A drone's satellite receiver, which also contains the compass, must sit level under the plastic rear deck with a clear view upwards. Design what holds it there.

- Receiver: 50 mm in diameter, 15 mm high, 32 g, flat underneath.
- Fixing: two M3 screws come down through the deck, 41 mm each side of the centre line. There the deck slopes outwards by about 4°, and the screws stand square to it.
- Heights, below the deck's outer face at the centre line: the deck's underside at the screws is 3 mm down. A central stiffener reaches 14.2 mm down and must not touch the receiver.
- Apart from the screws, nothing magnetic and no metal sheet near the receiver.
- Load: 6 g forwards, about 2 N.
- Temperature: -15 to +35 °C.
- 120 are needed a year.

The stiffener sets the height. The platform's top lies 32 mm below the deck, so a 15 mm receiver ends 2.8 mm under the stiffener at its centre.

Powder-printed PA12 is non-magnetic and lets the platform and its two posts be one piece, with post tops that follow the sloping deck. At 120 a year this needs no mould. The load is only 2 N, so handling and screw room set the sizes.

The platform is 2 mm thick: a 14 mm wide strip that swells to a 44 mm disc under the receiver, with a 20 mm hole in its middle. Thin double-sided adhesive tape on the disc holds the receiver: 2 N over about 1,200 mm² is less than 2 kPa. The posts are 9 mm in diameter. That leaves 11.5 mm between post and receiver. The bores stand square to the deck, so the screw heads seat flat. Each 4 mm bore for a threaded insert therefore leans in its upright post, and the wall round it thins from 2.4 mm at the top to 1.9 mm at the bore's end, 8 mm down.

The part in CadQuery (millimetres):

```python
"""Receiver bracket. Hangs the satellite receiver under the deck.

x runs to the left from the centre line, y aft from the drone's nose, z up from the floor under its belly.
At the bracket, the deck's outer face on the centre line lies at z = 159.4.
"""

import math
import cadquery as cq

SHELL = 1.0
GLUE = 0.1
INSERT = (4, 4)
LENGTH, HALF_WIDTH, DECK, KEEL, NOSE_Z = 1378, 80, 160, 1, 87
DECK_SWELL, KEEL_SWELL, SIDE_SWELL = (285, 2.4), (320, 3.3), (145, 2.5)
DECK_TAPER, KEEL_TAPER, SIDE_TAPER = (650, 2), (580, 2.1), (605, 2)
TAIL_DECK, TAIL_KEEL, TAIL_HALF = 96, 71, 32
SQUARENESS, NOSE_SQUARENESS, TAIL_SQUARENESS = 7, 3.6, 4.3
CROWN = 0.045  # the slope by which deck and belly fall away from the centre line
GNSS, GNSS_Y, GNSS_X, GNSS_DROP = (50, 15), 720, 41, 32  # hung on two screws through the deck


def hull_surface(y, turn):
    """The outer skin at station y, so many degrees round from the middle of the deck."""
    def swell(length, fullness):
        return math.sqrt(1 - (1 - min(y / length, 1)) ** fullness)

    def taper(start, power):
        return (max(y - start, 0) / (LENGTH - start)) ** power

    top = NOSE_Z + (DECK - NOSE_Z) * swell(*DECK_SWELL) - (DECK - TAIL_DECK) * taper(*DECK_TAPER)
    bottom = NOSE_Z - (NOSE_Z - KEEL) * swell(*KEEL_SWELL) + (TAIL_KEEL - KEEL) * taper(*KEEL_TAPER)
    half = HALF_WIDTH * swell(*SIDE_SWELL) - (HALF_WIDTH - TAIL_HALF) * taper(*SIDE_TAPER)
    n = SQUARENESS - (SQUARENESS - NOSE_SQUARENESS) * max(1 - y / 300, 0) ** 3 - (SQUARENESS - TAIL_SQUARENESS) * taper(700, 2)
    across, up = math.sin(math.radians(turn)), math.cos(math.radians(turn))
    reach = (abs(across) ** n + abs(up) ** n) ** (-1 / n)
    x = half * reach * across
    high = (top - bottom) / 2 - CROWN * abs(x)
    return cq.Vector(x, y, (top + bottom) / 2 + high * reach * up)


def hull_normal(y, turn):
    here = hull_surface(y, turn)
    return (hull_surface(y, turn + 0.01) - hull_surface(y, turn - 0.01)).cross(hull_surface(y + 0.01, turn) - here).normalized()


def hull_turn(y, x):
    """The turn at which the deck reaches this x."""
    low, high = 0, 90
    for _ in range(30):
        middle = (low + high) / 2
        low, high = (middle, high) if hull_surface(y, middle).x < x else (low, middle)
    return low


def deck_height(y):
    return hull_surface(y, 0).z


def gnss_screw_place():
    turn = hull_turn(GNSS_Y, GNSS_X)
    return cq.Plane(origin=hull_surface(GNSS_Y, turn), normal=hull_normal(GNSS_Y, turn))


floor = deck_height(GNSS_Y) - GNSS_DROP

bracket = (
    cq.Workplane("XY", origin=(0, GNSS_Y, floor - 2))
    .slot2D(2 * GNSS_X + 10, 14)
    .extrude(2)
    .moveTo(0, 0)
    .circle(GNSS[0] / 2 - 3)
    .extrude(2)
    .moveTo(0, 0)
    .circle(10)
    .cutThruAll()
)

posts = (
    cq.Workplane("XY", origin=(0, GNSS_Y, floor - 1))
    .pushPoints([(-GNSS_X, 0), (GNSS_X, 0)])
    .circle(9 / 2)
    .extrude(DECK - floor + 1)
)

seat = cq.Workplane(gnss_screw_place()).workplane(offset=-SHELL - GLUE)
screw_cut = seat.box(16, 16, 10, centered=(True, True, False)).union(seat.cylinder(16, INSERT[0] / 2))

result = bracket.union(posts).cut(screw_cut).cut(screw_cut.mirror("YZ"))
```
